This link keeps a toy's foot level while the leg swings 8 degrees each way. It hangs between two parallel 3 mm steel pins, one exactly above the other in side view, 57 mm apart.

Sideways from the robot's middle:
- the upper pin stands out of a wall at 9.1 mm and ends at 20 mm; a stop faces it at 21.4 mm
- the lower pin is held by two ribs, whose inner faces lie at 22.1 and 31.9 mm

The link turns freely on both pins. Inside the leg it has 3 mm of room before and behind the line that joins them. Twisting the foot puts 24 N into it, as a push or a pull. No one sees it. It works dry or lightly greased, indoors. We use 200,000 a year.

A push of 24 N on a long thin link makes buckling the first question. A bar 5 mm wide and 3.2 mm thick, 57.6 mm long, in ABS of 2,300 MPa, buckles at π² × 2,300 × 13.7 / 57.6² = 94 N. That is nearly four times the load, so steel or a thicker bar would buy nothing.

The pins are not in line sideways, so the bar leans by 8 mm from top to bottom. Eyes as short as the bar is thick would let it rock. The upper hub therefore runs from 9.5 to 21.2 mm, nearly the whole free length of its pin, and closes over the pin's end. The lower hub is 8.9 mm long and fills the gap between the ribs with a little play.

Both hubs are 5.6 mm across. The bores are 3.1 mm at the bar and widen slightly toward their mouths, so the mould's pins pull out.

CAD program (build123d, mm):

```python
"""Strut. Keeps the sole level: with the leg it makes a parallelogram."""

import math
from build123d import *

def box(u0, u1, v0, v1, radius=0):
    return [(u, v, radius) if radius else (u, v) for u, v in ((u0, v0), (u1, v0), (u1, v1), (u0, v1))]


DRAFT = 1.0
FINE_DRAFT = 0.6
PIN_RUN = 0.1
LEAD_IN = 0.3
HIP_Z = 81
ANKLE_Z = 24
FOOT_X = 27
FORK_X = (9.5, 13.5)
HIP_PIN = (3, 40)
HIP_END_X = 21.2
STRUT_PIN = (3, 26)
RUN = 0.2
STRUT_W, STRUT_T, STRUT_HUB_D = 5, 3.2, 5.6  # buckles at 94 N; 0.34 N m on a foot puts 24 N into it
STRUT_TOP_X = HIP_END_X - STRUT_T / 2 - 0.6
WHEEL_HALF = 4.45


def outline(corners, grow=0.0, height=0.0):
    """A closed wire through corners (u, v) or (u, v, radius), grown all round."""
    points = [Vector(*c[:2], height) for c in corners]
    sense = math.copysign(1, sum(a.cross(b).Z for a, b in zip(points, points[1:] + points[:1])))
    bends = []
    for k, corner in enumerate(corners):
        a, b = (points[k] - points[k - 1]).normalized(), (points[(k + 1) % len(points)] - points[k]).normalized()
        turn = math.atan2(a.cross(b).Z, a.dot(b))
        tip = points[k] + (a + b).cross(Vector(0, 0, sense)) * (grow / (1 + a.dot(b)))
        radius = max(corner[2] + grow * sense * math.copysign(1, turn), 0.1) if len(corner) > 2 else 0
        leg = radius * math.tan(abs(turn) / 2)
        bends.append((tip - a * leg, tip + (b - a).normalized() * radius * (1 / math.cos(turn / 2) - 1), tip + b * leg, radius))
    edges = []
    for before, (start, middle, end, radius) in zip(bends[-1:] + bends, bends):
        edges += [Edge.make_line(before[2], start)] + ([Edge.make_three_point_arc(start, middle, end)] if radius else [])
    return Wire(edges)


def prism(corners, plane, start, end, draft=DRAFT, grow=0.0):
    """An outline on a plane, extruded from start, where it has its size, to end. It narrows by draft on the way (widens, if negative)."""
    taper = abs(end - start) * math.tan(math.radians(draft))
    return Solid.make_loft([plane * outline(corners, grow, start), plane * outline(corners, grow - taper, end)], ruled=True)


def peg(d, at, plane, start, end, draft=FINE_DRAFT):
    """A round boss or hole, d across at start, that narrows by draft toward end (widens, if negative)."""
    length = abs(end - start)
    base = Plane(plane.from_local_coords((*at, start)), x_dir=plane.x_dir, z_dir=plane.z_dir * math.copysign(1, end - start))
    if not draft:
        return Solid.make_cylinder(d / 2, length, base)
    return Solid.make_cone(d / 2, d / 2 - length * math.tan(math.radians(draft)), length, base)


def turned(profile, origin=(0, 0, 0), axis=(0, 0, 1), across=(1, 0, 0), angle=360):
    """A body of revolution from points (radius, place along the axis) or (radius, place, corner radius)."""
    plane = Plane(origin, x_dir=across, z_dir=Vector(across).cross(Vector(axis)))
    return Solid.revolve(Face(plane * outline(profile)), angle, Axis(origin, axis))


def spot(at, plane, side, level=0.0):
    """The place of a pin hole: z points to that side of the plane."""
    return Location(Plane(plane.from_local_coords((*at, level)), x_dir=plane.x_dir, z_dir=plane.z_dir * side))


def pin_hole(d, at, plane, mouth, end, draft=0.0):
    """A hole with a lead-in at its mouth; it is d across at its end."""
    deep = abs(end - mouth)
    r = d / 2 + (deep - LEAD_IN) * math.tan(math.radians(draft))
    profile = [(0, -0.05), (r + LEAD_IN + 0.05, -0.05), (r, LEAD_IN), (d / 2, deep), (0, deep)]
    return spot(at, plane, math.copysign(1, end - mouth), mouth) * turned(profile)


def strut_plane():
    """The middle of the strut's bar, which leans 8 mm outward from the upper pin to the lower."""
    return Plane((FOOT_X, 0, ANKLE_Z), x_dir=(0, 1, 0), z_dir=(HIP_Z - ANKLE_Z, 0, FOOT_X - STRUT_TOP_X))


length = math.hypot(HIP_Z - ANKLE_Z, FOOT_X - STRUT_TOP_X)
with BuildPart() as strut:
    add([prism(box(-STRUT_W / 2, STRUT_W / 2, 0, length), strut_plane(), 0, way * STRUT_T / 2) for way in (1, -1)])
    for z, middle, ends in ((HIP_Z, STRUT_TOP_X, (HIP_END_X, FORK_X[0])),
                            (ANKLE_Z, FOOT_X, (FOOT_X + WHEEL_HALF, FOOT_X - WHEEL_HALF))):
        add([peg(STRUT_HUB_D, (0, z), Plane.YZ, middle, end) for end in ends])
    # each eye has its size in the plane of the bar
    add(pin_hole(HIP_PIN[0] + PIN_RUN, (0, HIP_Z), Plane.YZ, FORK_X[0], HIP_PIN[1] / 2 + RUN, FINE_DRAFT), mode=Mode.SUBTRACT)
    add([pin_hole(STRUT_PIN[0] + PIN_RUN, (0, ANKLE_Z), Plane.YZ, FOOT_X + way * WHEEL_HALF, FOOT_X, FINE_DRAFT) for way in (1, -1)],
        mode=Mode.SUBTRACT)

result = strut.part
```
